At the rear of a robot cart, one insulating piece holds two charging contacts (29.2 V, 7 A) and a distance sensor. The origin is the inside of the 1.2 mm rear panel, on the centreline, at the lower contact's height. The panel's opening is 75.6 x 66.6 mm, centred 4 mm up, and the contacts must stand clear of the panel's outside. They are copper strips, 74 x 12 x 3 mm, at heights 0 and 20, each with M4 studs at ±22 mm. The sensor has two 16 mm barrels, 15.2 mm long, at ±10.5 mm and height -19, and M3 screws at ±28 mm. The panel brings M4 studs at ±30 mm, height 43, and M3 screws at ±25.5 mm, height -37. A steel box 82 mm wide, its underside at -42, backs the piece 10 mm inside and takes docking pushes of 240 N. Yearly: 200.

The piece must insulate, hold threads and keep its size, and 200 a year don't pay for a mould. I mill it from acetal, from the outside first and then from the back.

A plate 82 x 90 x 10 mm lies behind the panel and rests on the steel box. The box's two side walls, 2 mm thick and 68 mm high, take the 240 N at about 0.9 MPa. A 75 x 66 mm boss passes through the opening with 0.3 mm of play all round and stands 4 mm proud.

Two grooves, 12.4 mm wide and 1 mm deep, keep the strips from turning and leave them 2 mm proud of the boss. Between the grooves stand 7.6 mm of plastic.

The sensor's barrels sit in 16.5 mm holes and end flush with the boss, since the block is 15.2 mm thick there. Its M3 screws and the panel's go into threads cut in the acetal; the M4 studs pass through 4.5 mm holes.

CAD program (CadQuery, mm):

```python
"""Contact block, drawn lying on its outer face: x runs across the cart, y is the height in it, z points into it."""

import cadquery as cq

SKIN = 1.2
CLEAR = {3: 3.4, 4: 4.5, 5: 5.5, 6: 6.6, 8: 9}  # clearance holes, ISO 273
DOCK_W, DOCK_H, DOCK_MID, DOCK_PROUD, DOCK_R = 75, 66, 4, 4, 3
BLOCK_W, BLOCK_T, BLOCK_LOW, BLOCK_HIGH, BLOCK_R = 82, 10, -42, 48, 6
DOCK_SCREW_Y, DOCK_SCREW_H, DOCK_STUD_Y, DOCK_STUD_H = 25.5, -37, 30, 43
CONTACT_SINK = 1
CONTACT_STUD_Y = 22
CONTACT_H, CONTACT_GROOVE = (0, 20), 12.4
SONAR_H = -19
SONAR_PITCH = 21
SONAR_HOLE = 16.5
SONAR_SCREW_Y = 28
SONAR_TAP = 8
CONTACT_STUDS = [(s * CONTACT_STUD_Y, h) for h in CONTACT_H for s in (1, -1)]

DOCK_FACE = -SKIN - DOCK_PROUD
SONAR_HOLES = [(s * SONAR_PITCH / 2, SONAR_H) for s in (1, -1)]
SONAR_SCREWS = [(s * SONAR_SCREW_Y, SONAR_H) for s in (1, -1)]
DOCK_SCREWS = [(s * DOCK_SCREW_Y, DOCK_SCREW_H) for s in (1, -1)]
DOCK_STUDS = [(s * DOCK_STUD_Y, DOCK_STUD_H) for s in (1, -1)]

block = (
    cq.Workplane("XY")
    .center(0, (BLOCK_LOW + BLOCK_HIGH) / 2)
    .rect(BLOCK_W, BLOCK_HIGH - BLOCK_LOW)
    .extrude(BLOCK_T)
    .edges("|Z")
    .fillet(BLOCK_R)
)
dock = (
    cq.Workplane("XY")
    .center(0, DOCK_MID)
    .rect(DOCK_W, DOCK_H)
    .extrude(DOCK_FACE)
    .edges("|Z")
    .fillet(DOCK_R)
)
grooves = (
    cq.Workplane("XY", origin=(0, 0, DOCK_FACE))
    .pushPoints([(0, h) for h in CONTACT_H])
    .box(BLOCK_W, CONTACT_GROOVE, CONTACT_SINK, centered=(True, True, False))
)

result = (
    block.union(dock)
    .cut(grooves)
    .faces(">Z")
    .workplane(origin=(0, 0, BLOCK_T))
    .pushPoints(CONTACT_STUDS + DOCK_STUDS)
    .hole(CLEAR[4])
    .pushPoints(SONAR_HOLES)
    .hole(SONAR_HOLE)
    .pushPoints(DOCK_SCREWS)
    .hole(3)
    .pushPoints(SONAR_SCREWS)
    .hole(3, SONAR_TAP)
)
```
